- The upright stretch of a lifting arm's forearm, with air hoses inside. Datum: the knee, where its axis meets that of a tube sloping at 45 degrees.
- Top: joined to a 4 mm plate that halves the knee's angle and has a slot for the hoses. The sloping tube on the plate's other side is 100 × 80 mm, 2 mm wall, 100 in the arm's plane.
- Bottom: 768 mm below the knee, closed by a cap with a hole where the hoses leave.
- Outer side: a level stub of 100 × 80 mm, 100 high, its axis 718 mm below the knee. It carries a swivelling head 165 mm out.
- Load: up to 470 N m in the arm's plane and 1.2 kN of pull.
- Mass counts: it hangs far out. 40 a year.

The same section as its neighbours, 100 × 80 × 2, solves both joints. At the knee, walls meet walls across the plate. At the bottom, the stub is as wide as this tube, so its sides land on the tube's side walls and don't push on a thin face that would flex.

Stress doesn't ask for more wall: 470 N m over 21 cm³ is 22 N/mm², and the pull adds 2. A thicker tube would only add weight at the arm's far end.

The top is mitred at 22.5 degrees and stops on the knee plate's face. That makes the tube 766 mm long on its axis, and 41 mm longer on the outer side than on the inner. The bottom is square and level with the stub's underside, so the cap closes the tube right under the joint.

S355 hollow section needs only two saw cuts. It is then welded and painted with the forearm.

CAD program (build123d, mm):

```python
"""Drop tube, drawn upside down: z runs down its axis from the middle of the mitred end, 2.2 below the knee, and x points to the outer side."""

import math
from build123d import *

HEAD_DROP = 583  # elbow pin to the top of the head's disc
CORNER = 2  # outer radius of a hollow section, in walls


def cos(degrees):
    return math.cos(math.radians(degrees))


def tan(degrees):
    return math.tan(math.radians(degrees))


FORE, FORE_Z, KNEE_X, KNEE_ANGLE, DROP_X = (100, 80, 2), 565, 850, 45, 1165
KNEE_Z = FORE_Z - (DROP_X - KNEE_X) * tan(KNEE_ANGLE)
KNEE_T = 4
STUB_Z = 115  # over the head's disc
DROP_END = STUB_Z - FORE[0] / 2 - HEAD_DROP


def hollow(w, h, wall):
    with BuildSketch() as section:
        RectangleRounded(w, h, CORNER * wall)
        RectangleRounded(w - 2 * wall, h - 2 * wall, (CORNER - 1) * wall, mode=Mode.SUBTRACT)
    return section.sketch


UPPER_MITRE, LOWER_MITRE = KNEE_ANGLE / 2, (90 - KNEE_ANGLE) / 2
KNEE_SHORT = KNEE_T / 2 / cos(UPPER_MITRE)  # each tube ends on the knee's plate
DROP_L = KNEE_Z - DROP_END - KNEE_SHORT
section = FORE
length = DROP_L
start = -LOWER_MITRE
end = 0
holes = ()

w, h, wall = section
with BuildPart() as tube:
    with BuildSketch(Plane.XZ):
        Polygon(*[(x, x * tan(start)) for x in (-w / 2, w / 2)], *[(x, length + x * tan(end)) for x in (w / 2, -w / 2)], align=None)
    extrude(amount=h, both=True)
    extrude(hollow(w, h, wall), amount=length + w, both=True, mode=Mode.INTERSECT)
    for place, d in holes:
        with Locations(place):
            Cylinder(d / 2, 4 * wall, mode=Mode.SUBTRACT)

result = tube.part
```
